In each row of a brick gripper two air cylinders pull toward each other, and this rod joins their piston rods across the middle. The piston rods are 16 mm thick and end in M10 studs 18 mm long, with their shoulders 551 mm either side of the row's centre. Sliding brackets with 20 mm holes travel along the line, and one on each side passes over the joint. A collar at the centre and bushes 24 mm either side of it are bought to suit the rod; the next support is 827 mm further out. At 6 bar each cylinder pulls 630 N or pushes 754 N. The gripper's weight comes off the robot's payload. Ten rows make 1,500 rods a year.

A bracket must slide over the joint, so the rod has the piston rods' own diameter, 16 mm, with no step or nut. That leaves 2 mm all round in the brackets' holes. Its length is 2 × 551 = 1,102 mm.

Pulling is easy: 630 N on the 122 mm² around the thread is 5 MPa. Pushing decides whether aluminium will do. Over 827 mm between supports, a 16 mm bar of 6061 buckles at π² × 69,000 × 3,217 / 827² = 3.2 kN, four times the push. In steel the rod would weigh 1.7 kg and not 0.6, or 11 kg more over ten rows.

Drawn bar is round and true enough as bought. It is sawn, and tapped M10 to 22 mm at both ends for the 18 mm studs.

The part in FreeCAD (millimetres):

```python
"""Tie rod."""

import FreeCAD as App
import Part
from FreeCAD import Vector

STOCK = 3
PITCH = {3: 0.5, 4: 0.7, 5: 0.8, 6: 1, 8: 1.25, 10: 1.5, 12: 1.75, 16: 2, 20: 2.5}
FINGER = (18, 36, 132, 61, 11.5)  # leg thickness, width, height, foot length, foot thickness
DAMPING_BUSH = ((20, 8), (26, 3.5))  # tie rod and cylinders float in these, and pass the sliding brackets 2 clear
FINGER_FIRST = 12
FINGER_PITCH = 280
FINGER_SHEET = 5
CLAMP_STROKE = 80
BRACKET_SIDES = (1, 1, -1, 1)  # the side of its finger on which each bracket stands, from the middle outward
BAR_D = 16
LEG_OFF = (FINGER_SHEET + FINGER[0]) / 2
LEG_X = [FINGER_FIRST + k * FINGER_PITCH + side * LEG_OFF for k, side in enumerate(BRACKET_SIDES)]
CLAMP_CYLINDER = 200
CLAMP_BACK = LEG_X[3] - FINGER[0] / 2 - DAMPING_BUSH[1][1]
CLAMP_ROD_END = CLAMP_CYLINDER + CLAMP_STROKE + 20
TIE_ROD = 2 * (CLAMP_BACK - CLAMP_ROD_END)
TIE_ROD_TAPS = [(Vector(0, 0, side * TIE_ROD / 2), Vector(0, 0, side), 10, 22) for side in (-1, 1)]  # mouth, the way out, size and full depth


def core_hole(d, depth):
    """Diameter and depth of the drill."""
    pitch = PITCH[d]
    return round(d - pitch + 0.001, 1), depth + 3 * pitch


def drill_point(d):
    """Twist drills end in 118 degrees; those over 25 are flat."""
    return 0.3 * d * (d <= 25)


def drill(piece, holes):
    """Cuts tapped holes into the piece."""
    for at, out, size, full_depth in holes:
        d, depth = core_hole(size, full_depth)
        mouth = at + out * STOCK
        piece = piece.cut(Part.makeCylinder(size / 2, STOCK + full_depth, mouth, -out))
        piece = piece.cut(Part.makeCylinder(d / 2, STOCK + depth, mouth, -out))
        piece = piece.cut(Part.makeCone(d / 2, 0, drill_point(d), at - out * depth, -out))
    return piece


rod = Part.makeCylinder(BAR_D / 2, TIE_ROD, Vector(0, 0, -TIE_ROD / 2))
rod = drill(rod, TIE_ROD_TAPS)

result = rod
Part.show(result)
```
